We need 4,500 a year of one flat platform that serves all three levels of a 0.5 kg indoor robot. Datum: its centre, x forward, y left, in mm.

- Wheels, 60 across, turn about x 16; inner faces at y ±46.
- M3 posts: (39.6, 0), (−39.8, ±22.1), (43, −15.9), (33, 32.5), (−46.5, 0). The last also takes the castor.
- Upright drive plates, 1.52 thick, key in with tabs 5 wide at x −9.5 and 0.5, y ±22.24.
- M2.5 computer feet: (−42.8, −15.5), (−33, 32.5), (14.1, −27.1), (23.8, 20.9).
- M2 camera-head screws: (0, −15), (−20, 20).
- M3 screws of a USB socket: (18, 0), (30.8, 0).
- A battery 37 wide is tied down along the centreline, at x −14 and −42.

Leads pass between levels, and users add parts with M3 screws.

Three levels could have three plates, but one pattern with every opening gives a single part and a batch three times as large. Laser cutting needs no tool, and an extra hole costs seconds. Aluminium sheet of 1.52 mm keeps it near 23 g.

The outline is a 100 mm disc with flats 85 mm apart, which leaves 3.5 mm to each wheel. Both rear posts, one front post and one computer foot lie 45.5 to 45.8 mm from the centre. Four curved slots, 3.6 mm wide on a 45.5 mm radius, take them all and leave the user some adjustment. The rear battery tie passes through the same slots, and the front one through straight slots at y ±10.

The tab slots are 5.15 × 1.67 mm, so the drive plates have 0.15 mm of play. The computer's front feet get 2.7 mm holes and the head 2.2 mm holes. Leads go through a 12 × 23.5 mm window. There are 25 M3 holes of 3.2 mm, most of them free for the user.

The part in FreeCAD (millimetres):

```python
"""Deck."""

import math

import FreeCAD as App
import Part
from FreeCAD import Vector

DECK_D, DECK_FLATS, SHEET = 100, 85, 1.52  # sheet of 0.06 inch
HOLE_M3 = 3.2
CENTRE_HOLE = 15
END_HOLE_X, INNER_HOLE_X, CORNER_HOLE = 46.5, 39.6, (33, 32.5)
HEAD_HOLES, HOLE_M2, HOLE_M25 = [(0, -15), (-20, 20)], 2.2, 2.7  # the head's base takes M2 screws
PAIRED_HOLES = [CORNER_HOLE, (-CORNER_HOLE[0], CORNER_HOLE[1]), (12.5, 32.5), (-12.5, 32.5), (16, 5.5),
                (8.3, 23.3), (8.3, 8.3), (-20, 7.8)]  # each on both sides
SINGLE_HOLES = [(END_HOLE_X, 0), (-END_HOLE_X, 0), (INNER_HOLE_X, 0), (-INNER_HOLE_X, 0), (30.5, 23), (31.5, -25), (16, 26.5),
                *[(x, -y) for x, y in HEAD_HOLES]]
WINDOW, WINDOW_AT, WINDOW_HOLE, WINDOW_HOLE_PITCH = (12, 23.5), (-31, -5), 2, 27.8
CROSS_AT, CROSS_ARMS = (16, 16), [(18, 5.5), (6, 15)]
SOCKET_SLOT, TIE_SLOT = (22.7, 0, 19.5), (-13, 10, 9.5)  # x, y, length
SLOT_W, SLOTS = 3.4, [(32.2, 10, 14.5), SOCKET_SLOT, TIE_SLOT, (-17, 0, 9.5)]
STRAP_SLOTS = [(38, 12.5, 3.5), (26.3, 7.6, 4)]  # y, length, width
ARC_R, ARC_W, ARC_FROM, ARC_SPAN = 45.5, 3.6, 9, 24
CUT_CORNER = 0.5
WHEEL_D, AXLE_X = 60, 16
AXLE_Z = WHEEL_D / 2
LOWER_BAY = 25
BOTTOM_DECK = AXLE_Z - LOWER_BAY / 2  # each deck's upper face
MIDDLE_DECK = BOTTOM_DECK + LOWER_BAY + SHEET
PLATE_W = 15
PLATE_TAB = 5
TAB_PLAY = 0.15
GEARBOX_Y = 23  # the gearbox's inner face
MOUNT_X = -20.5
PCB = 1.6
BOARD_HOLES = [(3.5, 3.5), (3.5, 52.5), (61.5, 3.5), (61.5, 52.5)]
COMPUTER_TURN = -11.5
FOOT_H = 6
OVER = 1  # the cutters stand out this far above and below the sheet


def both_sides(places):
    return sorted({(x, side * y) for x, y in places for side in (1, -1)})


def spot(place, x, y):
    return place.multVec(Vector(x, y, 0))


def upright(shape):
    return [e for e in shape.Edges if e.BoundBox.ZLength > SHEET / 2]


def hole(x, y, diameter):
    return Part.makeCylinder(diameter / 2, SHEET + 2 * OVER, Vector(x, y, -OVER))


def window(x, y, length, width, corner=0):
    box = Part.makeBox(length, width, SHEET + 2 * OVER, Vector(x - length / 2, y - width / 2, -OVER))
    return box.makeFillet(corner, upright(box)) if corner else box


def cutter(curves):
    return Part.Face(Part.Wire([c.toShape() for c in curves])).extrude(Vector(0, 0, SHEET + 2 * OVER))


def slot(x, y, length):
    r = SLOT_W / 2
    left, right = x - length / 2 + r, x + length / 2 - r
    a, b = Vector(left, y - r, -OVER), Vector(right, y - r, -OVER)
    c, d = Vector(right, y + r, -OVER), Vector(left, y + r, -OVER)
    return cutter([
        Part.LineSegment(a, b),
        Part.Arc(b, Vector(right + r, y, -OVER), c),
        Part.LineSegment(c, d),
        Part.Arc(d, Vector(left - r, y, -OVER), a),
    ])


def polar(radius, angle, along=0):
    """The point at radius and angle, moved along the tangent."""
    c, s = math.cos(math.radians(angle)), math.sin(math.radians(angle))
    return Vector(radius * c - along * s, radius * s + along * c, -OVER)


def arc_slot(start):
    r = ARC_W / 2
    middle, end = start + ARC_SPAN / 2, start + ARC_SPAN
    inner, outer = ARC_R - r, ARC_R + r
    return cutter([
        Part.Arc(polar(outer, start), polar(outer, middle), polar(outer, end)),
        Part.Arc(polar(outer, end), polar(ARC_R, end, r), polar(inner, end)),
        Part.Arc(polar(inner, end), polar(inner, middle), polar(inner, start)),
        Part.Arc(polar(inner, start), polar(ARC_R, start, -r), polar(outer, start)),
    ])


ON_COMPUTER = (App.Placement(Vector(-CORNER_HOLE[0], CORNER_HOLE[1], MIDDLE_DECK + FOOT_H + PCB),
                             App.Rotation(Vector(0, 0, 1), COMPUTER_TURN))
               * App.Placement(Vector(-BOARD_HOLES[1][0], -BOARD_HOLES[1][1], 0), App.Rotation()))

key_y = GEARBOX_Y - SHEET / 2
keys = [(AXLE_X + MOUNT_X + side * (PLATE_W - PLATE_TAB) / 2, key_y) for side in (1, -1)]

flat_y = DECK_FLATS / 2
flat_x = math.sqrt((DECK_D / 2) ** 2 - flat_y ** 2)
plate = Part.Wire([
    Part.Arc(Vector(flat_x, -flat_y, 0), Vector(DECK_D / 2, 0, 0), Vector(flat_x, flat_y, 0)).toShape(),
    Part.LineSegment(Vector(flat_x, flat_y, 0), Vector(-flat_x, flat_y, 0)).toShape(),
    Part.Arc(Vector(-flat_x, flat_y, 0), Vector(-DECK_D / 2, 0, 0), Vector(-flat_x, -flat_y, 0)).toShape(),
    Part.LineSegment(Vector(-flat_x, -flat_y, 0), Vector(flat_x, -flat_y, 0)).toShape(),
])
deck = Part.Face(plate).extrude(Vector(0, 0, SHEET))
deck = deck.makeFillet(3, upright(deck))

cuts = [hole(0, 0, CENTRE_HOLE)]
cuts += [hole(x, y, HOLE_M3) for x, y in both_sides(PAIRED_HOLES) + SINGLE_HOLES]
cuts += [hole(x, y, HOLE_M2) for x, y in HEAD_HOLES]
for at in BOARD_HOLES[2:]:  # the computer's front feet
    foot = spot(ON_COMPUTER, *at)
    cuts.append(hole(foot.x, foot.y, HOLE_M25))
cuts.append(window(*WINDOW_AT, *WINDOW, CUT_CORNER))
for side in (1, -1):
    cuts.append(hole(WINDOW_AT[0], WINDOW_AT[1] + side * WINDOW_HOLE_PITCH / 2, WINDOW_HOLE))
for x, y in both_sides([CROSS_AT]):
    for arm in CROSS_ARMS:
        cuts.append(window(x, y, *arm, CUT_CORNER))
for x, y, length in SLOTS:
    cuts += [slot(*at, length) for at in both_sides([(x, y)])]
for y, length, width in STRAP_SLOTS:
    cuts += [window(*at, length, width, CUT_CORNER) for at in both_sides([(0, y)])]
for x, y in both_sides(keys):  # the motor plates' tabs
    cuts.append(window(x, y, PLATE_TAB + TAB_PLAY, SHEET + TAB_PLAY))
for start in (ARC_FROM, -ARC_FROM - ARC_SPAN, 180 + ARC_FROM, 180 - ARC_FROM - ARC_SPAN):
    cuts.append(arc_slot(start))

result = deck.cut(cuts).removeSplitter()
Part.show(result)
```
